We need 200,000 a year of the belly half of a folding quadcopter, which stands on it and loads its battery through it. Datum, in mm: aircraft centre, x right, y forward, z up from the ground.

- Upper shell: joint at z 19; 1.4 mm screws at (±15, 46), (±19.8, -54). The tail pair's posts, 3 across, reach down to z 18.4.
- Arm pivots at (±40.6, ±48.7): arm underside z 17.1, bore about 7.4. A 3.6 post from above ends at z 17 and takes a 1.7 mm screw. Two 0.6 leads leave each bore inboard. The arm's neck, 9.6 wide, swings 118° from open, 29° fore or aft of straight out, to folded along the body.
- Detents: an acetal leaf on a peg of the upper shell at (±27.1, ±38.3), underside z 20.1. This shell keeps it on its peg.
- Battery: 32.4 wide, underside z 8.8, y -68 to 16, out through the tail. Two barbs, x 6.7 to 8.9 each side, reach z 7.7 with rear faces at y -62.5. A finger passes between them.
- Battery's mating connector: hangs from the flight board at (0, 18.1), 10 x 4 with a 12.4 x 1.4 flange, from z 12.5 up. This shell takes the battery's push and pull off it.
- Camera: 4 mm axles along x at y 55.6, z 12.8; O-rings at x ±8, 5.1 across, to be squeezed 0.2.
- Hatch cover: 37 x 20.6 at (0, 32), 1.1 thick, screws at x ±16.4. It carries a 28 x 18 video board in through the opening.
- An upward knock on an arm pries its pivot with 86 N.

The shell is an ABS moulding that opens upward at the joint. Its floor is 1 mm thick and lies 7.5 mm above the ground on four hollow feet.

Each pivot has a 7.2 mm spigot that enters the arm's bore, with a 4.8 mm hole round the upper shell's post. The post seats on a floor 2.6 mm thick, which carries the prying load to the screw. A funnel cut in the spigot's inboard side lets the leads out into a hollow keel.

Rails 0.25 mm from each side of the battery run the length of the bay, and gussets tie them to the walls. These gussets also stand up past the joint and locate the upper shell. The barbs catch on the rear edge of a window in the floor, and a 13 mm gap in that edge admits the finger.

The O-ring seats lie 2.35 mm from the axles' centre line, which gives the 0.2 mm squeeze that holds the camera's angle.

CAD program (CadQuery, mm):

```python
"""Lower shell."""

import math
import cadquery as cq

WALL, DRAFT, FINE_DRAFT, GAP = 0.9, 1.0, 0.8, 0.15
SIDE, FLOOR, RIB = 1.24, 1, 1.1  # the body's sides as a share of the wall, its floor and its ribs' tips
BODY_HOLE = 1.9
SMALL_PILOT = 1.1
SMALL_HOLE = 1.6
SMALL_BOSS = 3.0
HINGE_X = 40.6
HINGE_Y = 48.7
ARM_ANGLE = 29
FOLD = 118
CORNERS = {"front right": (1, 1), "front left": (-1, 1), "rear left": (-1, -1), "rear right": (1, -1)}
CAMERA_Y = 55.6
CAMERA_Z = 12.8
BELLY_Z = 7.5
SEAM_Z = 19
HOOD = [(23.3, 7.5, 0), (28.1, 14.3, 0), (28, 35, 100), (27.1, 54.3, 0)]
HIPS = [(12.6, -66.9, 0), (23.8, -65, 6), (25.5, -50, 60), (27.6, -25.5, 12), (22.4, -13, 0)]
BILGE = [(SEAM_Z, 0, 0, 0, SIDE), (14.5, 0.1, 0, 0.2, SIDE), (10, 0.2, 2.6, 0.4, SIDE), (8.3, 0.8, 3.2, 0.85, 0.9), (BELLY_Z, 2.3, 3.2, FLOOR / WALL, 0.25)]
CHIN = [(54.3, 22, 0), (54.3, 18, 0), (49.5, BELLY_Z, 7)]  # side view: y, z, radius
CHIN_Y, CHIN_HALF = 49.75, 20
FEET, FOOT_SIZE, FOOT_DRAFT = [(x, y) for x in (-21.8, 21.8) for y in (36.5, -38)], (4.8, 7.4), 4
NOSE_SCREWS, TAIL_SCREWS, WELL_Z = [(x, 46) for x in (-15, 15)], [(x, -54) for x in (-19.8, 19.8)], 17.4
SHOULDER = [(1, -8.1, 1.5), (6, -4, 1.5), (6, 4, 1.5), (1, 8.1, 1.5), (-24, 10.7, 0), (-24, -10.7, 0)]
RIDGE = [(3.5, -2.9, 3.1), (3.5, 2.9, 3.1), (-23, 7, 0), (-23, -7, 0)]
PLATE_Z = 15.6
JAW_LOW = 17
KEEL_Z, KEEL_SLOPE, HINGE_SEAT_Z = 14.8, 16, 14.4
SPIGOT_D = 7.2
SPIGOT_BORE = 4.8
NOSE_ANGLE = 121
BEAD_HEIGHT = 0.6
LEAF_LENGTH = 15.8
LEAF_ROOT = 2.2
LEAF_HEIGHT = 5
LEAF_Z = 22.6
EYE = 5.4
NECK_W = 9.6
PIP_D, PIP_HEIGHT = 1.4, 0.3  # pips mark the clockwise propellers and their corners from below
CRADLE_IN, CRADLE_OUT, CRADLE_R, CRADLE_RIBS, CAP_R, CAP_OUT = 6.1, 16.4, 4.2, 6, 3.4, 19.2
AXLE_D, AXLE_END, GROOVE_D, GROOVE_W = 4, 9.5, 3.1, 1.3
O_RING_X = 8
O_RING_CORD = 1
O_RING_SQUEEZE = 0.2
O_RING_SEAT = GROOVE_D / 2 + O_RING_CORD - O_RING_SQUEEZE
CASE_HALF = 16.2
CASE_LOW = 8.8
CASE_SEAM = 15
CASE_FRONT = 16
BAY_PLAY = 0.25
LATCH_PLAY = 0.5
LATCH_W = 18
BARB_Y = -62.5
FINGER_WAY = 13
CONTACT = (10, 4, 5)
BAY_HALF = CASE_HALF + BAY_PLAY
RAIL_TOP = 11
VENT, VENT_Y, VENT_BAR = (24, 28.7), -16.4, 6  # two openings in the belly air the pack
GUSSETS = [(11, 22.8), (-6, 19.6), (-25, 23.5)]  # y, and x of the top's inner edge
HATCH, HATCH_Y, HATCH_Z, HATCH_SCREW_X = (37, 20.6), 32, 8.6, 16.4
VIDEO = (28, 18, 0.8)


def polar(radius, angle):
    return cq.Vector(radius * math.cos(math.radians(angle)), radius * math.sin(math.radians(angle)), 0)


def lean(height, draft=DRAFT):
    return abs(height) * math.tan(math.radians(draft))


def both_sides(half):
    """A whole plan from its right half."""
    return half + [(-x, y, r) for x, y, r in half[::-1] if x]


def oblong(x0, x1, y0, y1, radius=0):
    return [(x0, y0, radius), (x1, y0, radius), (x1, y1, radius), (x0, y1, radius)]


def plan(corners, z=0, inset=0):
    """An outline at height z from corners (x, y, radius), drawn in by inset."""
    points = [cq.Vector(x, y, z) for x, y, _ in corners]
    sense = math.copysign(1, sum(a.cross(b).z for a, b in zip(points, points[1:] + points[:1])))
    ends, edges = [], []
    for k, point in enumerate(points):
        a, b = (point - points[k - 1]).normalized(), (points[(k + 1) % len(points)] - point).normalized()
        turn, inward = math.atan2(a.cross(b).z, a.dot(b)) * sense, cq.Vector(0, 0, sense).cross(a + b).normalized()
        point = point + inward * (inset / math.cos(turn / 2))
        radius = corners[k][2] and max(corners[k][2] - math.copysign(1, turn) * inset, 0.2)
        run, rise = radius * abs(math.tan(turn / 2)), math.copysign(radius * (1 / math.cos(turn / 2) - 1), turn)
        ends.append((point - a * run, point + inward * rise, point + b * run))
    for (start, middle, end), following in zip(ends, ends[1:] + ends[:1]):
        if (end - start).Length > 1e-6:
            edges.append(cq.Edge.makeThreePointArc(start, middle, end))
        edges.append(cq.Edge.makeLine(end, following[0]))
    return cq.Wire.assembleEdges(edges)


def drafted(corners, z0, z1, inset=0, draft=DRAFT):
    """A plan carried from z0 to z1, narrowing by its draft on the way."""
    if draft:
        outlines = [plan(corners, z0, inset), plan(corners, z1, inset + lean(z1 - z0, draft))]
        return cq.Workplane(obj=cq.Solid.makeLoft(outlines, True))
    return cq.Workplane(obj=plan(corners, z0, inset)).toPending().extrude(z1 - z0)


def slab(corners, z0, z1, inset=0):
    return drafted(corners, z0, z1, inset, 0)


def turned(profile):
    """A body of revolution about z from (diameter, z) points."""
    return cq.Workplane("XZ").polyline([(d / 2, z) for d, z in profile]).close().revolve(360, (0, 0, 0), (0, 1, 0))


def pin(d, z0, z1, draft=0):
    """A boss or bore of diameter d at its tip z0, widening by its draft to its root z1."""
    return turned([(0, z0), (d, z0), (d + 2 * lean(z1 - z0, draft), z1), (0, z1)])


def pilot(d, mouth, bottom, draft=0):
    """A hole with a lead-in at its mouth; with draft, d is its diameter half way down."""
    way, taper = math.copysign(0.3, bottom - mouth), lean(bottom - mouth, draft)
    return turned([(0, mouth), (d + taper + 0.4, mouth), (d + taper, mouth + way), (d - taper, bottom), (0, bottom)])


def pip(z):
    """A dot under a face at height z."""
    return pin(PIP_D, z - PIP_HEIGHT, z + 0.1, 20)


def group(shapes):
    return cq.Workplane(obj=cq.Compound.makeCompound(shapes))


def at_points(solid, points):
    """Copies of a solid at (x, y) points."""
    return group([solid.val().moved(cq.Location((x, y, 0))) for x, y in points])


def along_x(solid):
    """Lays a solid that was drawn along z with its z to +x, its x to +y and its y up."""
    return cq.Workplane(obj=solid.val().moved(cq.Location(cq.Plane.named("YZ"))))


def from_front(corners, y0, y1, inset=0, draft=DRAFT):
    """A front view (x, z, radius) carried from y0 to y1."""
    return drafted([(x, -z, r) for x, z, r in corners], y0, y1, inset, draft).rotate((0, 0, 0), (1, 0, 0), -90)


def hinge(sx, sy):
    return cq.Location((sx * HINGE_X, sy * HINGE_Y, 0), (0, 0, 1), sy * (90 - sx * (90 - ARM_ANGLE)))


def at_hinges(solid):
    """A shoulder's feature at all four corners."""
    right, left = solid.val(), solid.val().mirror("XZ")
    return group([(right if sx == sy else left).moved(hinge(sx, sy)) for sx, sy in CORNERS.values()])


def left_and_right(solid):
    return group([solid.val(), solid.val().mirror("YZ")])


def belly_plan(tuck=0):
    return both_sides([(x - tuck * (k == 1), y, r) for k, (x, y, r) in enumerate(HIPS)] + HOOD + [(27, 60, 0)])


def keel(depth):
    """The wedge under a shoulder, in which the motor's leads run."""
    z = KEEL_Z + 1.05 * depth
    wedge = drafted(RIDGE, JAW_LOW, BELLY_Z + depth, depth, 3).cut(
        from_front([(4, z + lean(4, KEEL_SLOPE), 0), (-25, z - lean(25, KEEL_SLOPE), 0), (-25, 0, 0), (4, 0, 0)], -9, 9, draft=0)
    )
    if depth:
        wedge = wedge.cut(slab(oblong(-SPIGOT_D / 2 - 0.1, 5, -9, 9), 0, SEAM_Z))
    return wedge


def cradle(depth):
    """One of the ribbed housings beside the camera."""
    side = [(CHIN_Y - 4, SEAM_Z, 0), (CHIN_Y - 4, CAMERA_Z - CRADLE_R, 0), (CAMERA_Y + CRADLE_R - 0.1, CAMERA_Z - CRADLE_R, CRADLE_R), (CAMERA_Y + CRADLE_R + 0.1, SEAM_Z, 0)]
    side = [(y, z + depth * (z == SEAM_Z), r) for y, z, r in side]
    return along_x(slab(side, 0, 30, depth)).intersect(drafted(oblong(CRADLE_IN, CRADLE_OUT, 40, 70), SEAM_Z, 0, depth))


def lower_skin(depth):
    """The body under the seam with its shoulders, feet and camera cradle, at a depth under its surface."""
    side = [(-75, 22, 0), *CHIN, (-75, BELLY_Z, 0)]
    outlines = [plan(belly_plan(tuck), z + depth * up, inset + depth * inward) for z, inset, tuck, up, inward in BILGE]
    w, l = FOOT_SIZE
    foot = drafted(oblong(-w / 2, w / 2, -l / 2, l / 2, 0.8), BELLY_Z + 1.2, 1.2 * depth, 1.2 * depth, FOOT_DRAFT)
    return (
        cq.Workplane(obj=cq.Solid.makeLoft(outlines, True))
        .intersect(along_x(slab(side, -35, 35, depth)).translate((0, -0.15 * depth, 0)))
        .cut(drafted(oblong(-CHIN_HALF, CHIN_HALF, CHIN_Y, 70), SEAM_Z, 0, -SIDE * depth, -FINE_DRAFT))
        .union(left_and_right(cradle(SIDE * depth)))
        .union(at_hinges(drafted(SHOULDER, SEAM_Z, PLATE_Z + depth * (JAW_LOW - PLATE_Z), 1.12 * depth)))
        .union(at_hinges(keel(depth)))
        .union(at_points(foot, FEET))
    )


def jaw(z0, z1, draft, play=0):
    """The room in which an arm's neck swings; its two walls are the arm's stops."""
    side, run = polar(NECK_W / 2, -FOLD - 90), polar(18, -FOLD)
    corners = [(0, NECK_W / 2, 0), (side.x, side.y, 0), (side.x + run.x, side.y + run.y, 0), (10, -16, 0), (10, NECK_W / 2, 0)]
    return drafted(corners, z0, z1, -0.02 - play, draft)


def fold_stop(start, z0, z1, draft):
    """The wall across a shoulder that the folded neck lies against."""
    return (
        drafted(oblong(start, 16, -NECK_W / 2 - 1.2 * WALL, -NECK_W / 2 + 0.4), z0, z1, 0, draft)
        .rotate((0, 0, 0), (0, 0, 1), -FOLD)
        .intersect(slab(SHOULDER, 0, 40, WALL / 2))
    )


def at_detent(solid):
    """Moves a solid to the middle of the detent's eye; its leaf runs along +x to the barrel, which lies to -y."""
    return solid.translate((-LEAF_LENGTH, NECK_W / 2 + BEAD_HEIGHT + LEAF_ROOT / 2, LEAF_Z)).rotate((0, 0, 0), (0, 0, 1), NOSE_ANGLE - 90)


def bay_mouth():
    return drafted(oblong(-BAY_HALF, BAY_HALF, -72, -62), CASE_LOW, SEAM_Z + 1, 0, -FINE_DRAFT)


FLOOR_Z = BELLY_Z + FLOOR
CONTACT_Y = CASE_FRONT + 0.1 + CONTACT[1] / 2


def hatch_plan():
    return oblong(-HATCH[0] / 2, HATCH[0] / 2, HATCH_Y - HATCH[1] / 2, HATCH_Y + HATCH[1] / 2, 2)


def screw_well():
    return pin(SMALL_BOSS, WELL_Z, BELLY_Z - 1, FINE_DRAFT)


def axle_slot():
    half = [(AXLE_D / 2 + 0.06, CAMERA_Z - AXLE_D / 2, AXLE_D / 2), (AXLE_D / 2 + 0.25, SEAM_Z + 1, 0)]
    return along_x(slab(both_sides(half), -AXLE_END, AXLE_END)).translate((0, CAMERA_Y, 0))


def ring_seat():
    """Pinches an O-ring of the camera's axle, which also keeps the camera in while the shells are closed."""
    half = [(O_RING_SEAT, CAMERA_Z - O_RING_SEAT, O_RING_SEAT - 0.05), (O_RING_SEAT + 0.05, CAMERA_Z + 1.5, 0), (O_RING_SEAT + 0.5, CAMERA_Z + 3, 0)]
    return (
        drafted(oblong(CRADLE_IN + 0.7, O_RING_X + 0.9, CAMERA_Y - O_RING_SEAT - 1.2, 70), CAMERA_Z + 2.5, BELLY_Z, 0, -FINE_DRAFT)
        .intersect(cradle(WALL / 2))
        .cut(along_x(slab(both_sides(half), O_RING_X - GROOVE_W / 2, AXLE_END)).translate((0, CAMERA_Y, 0)))
    )


def lead_way():
    """A funnel, 4 to 5 mm wide, which lets the motor's leads out of the hollow pivot into the keel."""
    return along_x(slab(both_sides([(1.9, KEEL_Z + 0.5, 0), (2.1, JAW_LOW, 0), (2.6, SEAM_Z + 0.5, 0)]), -5, -1.7))


def connector_slot():
    """Takes the battery's push and pull off the connector, which hangs from the flight board."""
    w, l, h = CONTACT
    low, top = CASE_SEAM - h / 2 - 0.2, CASE_SEAM + 0.4
    body, flange = oblong(-w / 2, w / 2, CASE_FRONT - 2, CONTACT_Y + l / 2), oblong(-w / 2 - 1.2, w / 2 + 1.2, CONTACT_Y - 0.7, CONTACT_Y + 0.7)
    slot = drafted(oblong(-w / 2 - 2.5, w / 2 + 2.5, CASE_FRONT, CONTACT_Y + l / 2 + 1.5), top, FLOOR_Z - 0.2, 0, -FINE_DRAFT).cut(
        drafted(oblong(-w / 2 + 0.3, w / 2 - 0.3, CASE_FRONT - 1, CONTACT_Y + l / 2 - 0.1), top + 1, FLOOR_Z)
    )
    for outline in (body, flange):
        slot = slot.cut(slab(outline, low, top, -0.12)).cut(drafted(outline, top - 0.6, top, -0.12, -30))
    return slot


def make_lower_shell():
    mid_skin = lower_skin(WALL / 2)

    # Rails beside and under the battery run the bay's whole length; gussets tie them to the wall, and stand up inside the upper shell to locate it
    guides = drafted(oblong(BAY_HALF, BAY_HALF + RIB, -68, CASE_FRONT - 2), RAIL_TOP, FLOOR_Z - 0.3, 0, -FINE_DRAFT).union(
        slab(oblong(12.5, 14, -68, CASE_FRONT), FLOOR_Z - 0.2, CASE_LOW)
    )
    for y, x in GUSSETS:
        front = [(BAY_HALF + 0.5, 0, 0), (BAY_HALF + 0.5, RAIL_TOP - 0.2, 0), (x, SEAM_Z + 1.5, 0), (32, SEAM_Z + 1.5, 0), (32, 0, 0)]
        guides = guides.union(
            drafted(oblong(BAY_HALF, 30, y - RIB / 2, y + RIB / 2), SEAM_Z + 1.2, FLOOR_Z - 0.3, 0, -0.6)
            .intersect(from_front(front, y - 1, y + 1, draft=0))
        )
    guides = guides.intersect(mid_skin.union(drafted(belly_plan(), SEAM_Z, SEAM_Z + 1.2, SIDE * WALL + 0.2, 12)))

    pitch = (CRADLE_OUT - CRADLE_IN - 1.3) / (CRADLE_RIBS - 1)
    rib = drafted(oblong(-0.55, 0.55, 40, 70), SEAM_Z, BELLY_Z, 0, FINE_DRAFT)
    ribbing = at_points(rib, [(CRADLE_IN + 0.65 + k * pitch, 0) for k in range(CRADLE_RIBS)]).intersect(
        along_x(slab([(CAMERA_Y - 1, 22, 0), (CAMERA_Y - 1, CAMERA_Z - CRADLE_R, 0), (CAMERA_Y + CRADLE_R - 0.1, CAMERA_Z - CRADLE_R, CRADLE_R), (CAMERA_Y + CRADLE_R + 0.15, 22, 0)], 0, 30, -0.45))
    )
    cap = along_x(
        turned([(0, CRADLE_OUT - 0.6), (2 * CAP_R, CRADLE_OUT - 0.6), (2 * CAP_R, CAP_OUT - 0.5), (2 * CAP_R - 1, CAP_OUT), (0, CAP_OUT)])
    ).translate((0, CAMERA_Y, CAMERA_Z))
    shell = (
        lower_skin(0)
        .union(left_and_right(ribbing))
        .union(left_and_right(cap))
        .cut(lower_skin(WALL))
        .union(left_and_right(guides))
    )

    # Hinges: stops, a pin that keeps the detent on its peg, the hollow spigot and the screw's seat
    peg = at_detent(pin(1.6, -LEAF_HEIGHT / 2 - 0.25, BELLY_Z - LEAF_Z, DRAFT).translate((0, 0.1 - EYE / 2, 0)))
    spigot = turned([(0, HINGE_SEAT_Z), (4.4, HINGE_SEAT_Z), (SPIGOT_D - 0.6, PLATE_Z + 0.2), (SPIGOT_D, JAW_LOW), (SPIGOT_D, SEAM_Z - 0.3), (SPIGOT_D - 0.6, SEAM_Z),
                     (SPIGOT_BORE, SEAM_Z), (SPIGOT_BORE, JAW_LOW), (0, JAW_LOW)])
    pips = [
        pip(PLATE_Z).val().moved(hinge(sx, sy) * cq.Location((-3, 6 * side, 0)))
        for sx, sy in CORNERS.values() if sx != sy for side in (-1, 1)
    ]
    shell = (
        shell.union(at_hinges(peg).intersect(mid_skin))
        .union(at_hinges(fold_stop(8.5, SEAM_Z, JAW_LOW - 0.5, 0)))
        .cut(at_hinges(jaw(JAW_LOW, SEAM_Z + 1, 0, 0.05)))
        .union(at_hinges(spigot))
        .cut(at_hinges(lead_way()))
        .cut(at_hinges(pin(BODY_HOLE, HINGE_SEAT_Z - 1, JAW_LOW)))
        .union(group(pips))
    )

    # Camera: seats for its O-rings, bearing slots for its axles, and a notch for its cable
    shell = (
        shell.union(left_and_right(ring_seat()))
        .cut(axle_slot())
        .cut(drafted(oblong(-3.5, 3.5, CHIN_Y - 3, CHIN_Y + 1), SEAM_Z, CAMERA_Z - 1))
    )

    # Screw wells
    screws = NOSE_SCREWS + TAIL_SCREWS
    shell = (
        shell.union(at_points(pin(SMALL_BOSS + 2.2 * WALL, SEAM_Z, BELLY_Z, FINE_DRAFT), screws).intersect(mid_skin))
        .cut(at_points(screw_well(), screws))
        .cut(at_points(pin(SMALL_HOLE, WELL_Z, SEAM_Z), screws))
        .cut(at_points(pilot(SMALL_BOSS + GAP, SEAM_Z, SEAM_Z - 0.6), TAIL_SCREWS))
    )

    # Battery bay: mouth, the latch's window with a way out for the finger, the connector's slot, and vents
    vent = slab(oblong(-VENT[0] / 2, VENT[0] / 2, -VENT[1] / 2, VENT[1] / 2, 3), BELLY_Z - 1, FLOOR_Z + 1)
    vent_step = (VENT[1] + VENT_BAR) / 2
    shell = (
        shell.cut(bay_mouth())
        .cut(slab(oblong(-LATCH_W / 2 - 1, LATCH_W / 2 + 1, BARB_Y - LATCH_PLAY, BARB_Y + 12, 0.8), BELLY_Z - 1, CASE_LOW + 1))
        .cut(slab(oblong(-FINGER_WAY / 2, FINGER_WAY / 2, -72, BARB_Y), BELLY_Z - 1, CASE_LOW + 1))
        .union(connector_slot())
        .union(slab(oblong(-VENT[0] / 2, VENT[0] / 2, VENT_Y - VENT_BAR / 2, VENT_Y + VENT_BAR / 2), FLOOR_Z - 0.2, CASE_LOW - 0.1, -0.7))
        .cut(at_points(vent, [(0, VENT_Y - vent_step), (0, VENT_Y + vent_step)]))
    )

    # Hatch for the video unit
    hatch_screws = [(-HATCH_SCREW_X, HATCH_Y), (HATCH_SCREW_X, HATCH_Y)]
    return (
        shell.union(slab(hatch_plan(), FLOOR_Z - 0.2, HATCH_Z + 1.2, -1.1))
        .cut(slab(hatch_plan(), BELLY_Z - 1, HATCH_Z, -GAP))
        .cut(slab(oblong(-VIDEO[0] / 2, VIDEO[0] / 2, HATCH_Y - VIDEO[1] / 2, HATCH_Y + VIDEO[1] / 2), BELLY_Z, FLOOR_Z + 2, -0.3))
        .union(at_points(pin(SMALL_BOSS, FLOOR_Z + 5.8, FLOOR_Z + 0.5, DRAFT), hatch_screws))
        .cut(at_points(pilot(SMALL_PILOT, HATCH_Z, FLOOR_Z + 4.8, FINE_DRAFT), hatch_screws))
    )


result = make_lower_shell()
```
